A stepper with a brake sits behind the top of a vertical axis and needs an enclosure that also holds the end of a drag chain; 200 a year, moving at up to 500 mm/s. From the housing's top, its middle and the front of its back wall: the 57 mm square motor is centred 36 down and reaches 84 behind; the housing's side walls are 91 apart inside, end 23 behind, and have M3 screw holes 16 behind, 10 and 68 down. A cap closes the top. The chain's foot lies 11.7 down, 19 to the right, on M3 screws 98 and 122 behind, and its cables enter from 17 to 39 left of the middle. The chain's lower run begins 91 behind, its top 87 down.

The motor ends 84 back and the chain starts at 91, so the rear wall has 7 mm to live in. Thin sheet fits: 1.5 mm 5052, with its outer face at 88 and 2.5 of air behind the brake.

One blank is laser-cut and folded. Two sides and the rear wall form a U 91 wide, which leaves no clearance between the housing's walls. The sides are free at the front, so they are pinched in to enter, and the screws draw them out against the walls. A bottom folds forward from the rear wall as far as the ends of those walls. It is narrower than the U, so the folds don't meet at the corners.

The chain's shelf comes from the same blank: a tongue 26 wide is freed from the rear wall and folded back 41, which brings both screws under the chain's foot. Beside it, a notch 22 wide and 13 deep lets the cables in under the cap. Its bare laser-cut edge would chafe them as the carriage moves, so a slotted nylon grommet strip for 1.5 mm sheet is pressed onto it before the cables go in. The strip may reach no more than 3 over the sheet, as the side's fold begins 3.5 from the notch. It is cut flush with the wall's top, where the cap keeps it from creeping out. The sides are too thin for threads, so they carry clinch nuts for the housing's M3 screws.

CAD program (OpenSCAD, mm):

```openscad
// Motor box, as it stands on the axis: x up from 176 below the housing's top, y left from its middle, z forward from the front of its back wall.

$fn = 96;
eps = 0.1;

BOTH = [-1, 1];
CLEARANCE = 3.4;  // M3
CLINCH = 4.2;     // M3 shank

HEIGHT = 652;
SHEET = 1.5;
WALL = 3;
WEB = 6;

COLUMN_D = 108;
COLUMN_Y = 258;
BEAM_Z = 490;
BEAM_H = 102;
BEAM_TOP = BEAM_Z + BEAM_H / 2;
BEAM_FRONT = 23;
X_WEB_Y = COLUMN_Y - COLUMN_D / 2 + BEAM_FRONT;
Z_WEB_Y = X_WEB_Y - 55;
Z_MIDDLE = 470;
Z_W = 97;
Z_INSIDE = Z_W - 2 * WALL;
X_NOW = -10;  // from the middle of the travel
Z_REAR = -23;
Z_CAP_T = 6;
Z_END = HEIGHT - Z_CAP_T - Z_MIDDLE;
BOX_BOTTOM = 93;
BOX_REAR = -88;
CABLE_NOTCH = [17, 39, 163];  // from the chain into the motor box
LINK_PITCH = 25;
LINK_H = 18;
CHAIN_Y = 282;
CHAIN_START = -195;
LINK_TURN = 30;
LINK_ANGLES = concat(
    [for (i = [1:16]) 0],
    [for (a = [LINK_TURN:LINK_TURN:179]) a],
    [for (i = [1:7]) 180]
);
SHELF_L = 41;
SHELF_Y = [-34, -8];

function sum(v) = v * [for (i = v) 1];

// The chain's last pin, in the frame of the box
CHAIN_END = [
    BEAM_TOP + LINK_H / 2 + LINK_PITCH * sum([for (a = LINK_ANGLES) sin(a)]) - Z_MIDDLE,
    X_NOW - CHAIN_START - LINK_PITCH * sum([for (a = LINK_ANGLES) cos(a)]),
    Z_WEB_Y - CHAIN_Y
];

rear = BOX_REAR + SHEET / 2;
shelf = CHAIN_END[0] - (LINK_H + SHEET) / 2;
right = SHELF_Y[0];
left = SHELF_Y[1];

module block(x0, x1, y0, y1, z0, z1) {
    translate([x0, y0, z0]) cube([x1 - x0, y1 - y0, z1 - z0]);
}

// A quadrant from the origin, with a round corner there
module corner(a, b, r) {
    hull() {
        translate([r, r]) circle(r);
        polygon([[a, 0], [a, b], [0, b]]);
    }
}

// Section of a sheet with legs a and b, with an inside radius of one thickness at the corner
module folded(a, b) {
    difference() {
        corner(a, b, 2 * SHEET);
        translate([SHEET, SHEET]) corner(a, b, SHEET);
    }
}

module walls() {
    // sides and rear
    translate([BOX_BOTTOM + 4, 0, 0])
        rotate([90, 0, 90])
            linear_extrude(Z_END - BOX_BOTTOM - 4)
                for (i = [0, 1])
                    mirror([i, 0])
                        translate([-Z_INSIDE / 2, BOX_REAR])
                            folded(Z_INSIDE / 2 + 1, -WEB - 2 - BOX_REAR);

    // bottom
    rotate([90, 0, 0])
        linear_extrude(Z_INSIDE - SHEET - 8, center = true)
            translate([BOX_BOTTOM, BOX_REAR])
                folded(6, Z_REAR - BOX_REAR);
}

module chain_shelf() {
    translate([0, left, 0])
        rotate([90, 0, 0])
            linear_extrude(left - right)
                translate([shelf + SHEET / 2, rear + SHEET / 2])
                    rotate(180)
                        folded(6 + SHEET / 2, SHELF_L + SHEET);
}

module cable_notch() {
    translate([Z_END, (CABLE_NOTCH[0] + CABLE_NOTCH[1]) / 2, BOX_REAR - eps])
        linear_extrude(SHEET + 2 * eps)
            offset(r = 3)
                square([2 * (Z_END - CABLE_NOTCH[2]) - 6, CABLE_NOTCH[1] - CABLE_NOTCH[0] - 6], center = true);
}

module chain_screw_holes() {
    for (z = [-12, 12])
        translate(CHAIN_END + [2 - LINK_H / 2, 21, z])
            rotate([0, -90, 0])
                cylinder(d = CLEARANCE, h = 2 + SHEET + eps);
}

module box_screw_holes() {
    for (s = BOTH, x = [108, 166])
        translate([x, s * Z_W / 2, -16])
            rotate([s * 90, 0, 0])
                cylinder(d = CLINCH, h = WALL + SHEET + eps);
}

difference() {
    union() {
        // the rear wall folds out as the chain's shelf, and is notched for the cables beside it; a grommet strip lines the notch
        difference() {
            walls();
            block(shelf - 4, Z_END + eps, right - 2, left + 2, rear - SHEET, rear + SHEET);
        }
        chain_shelf();
    }
    cable_notch();
    chain_screw_holes();
    box_screw_holes();
}
```
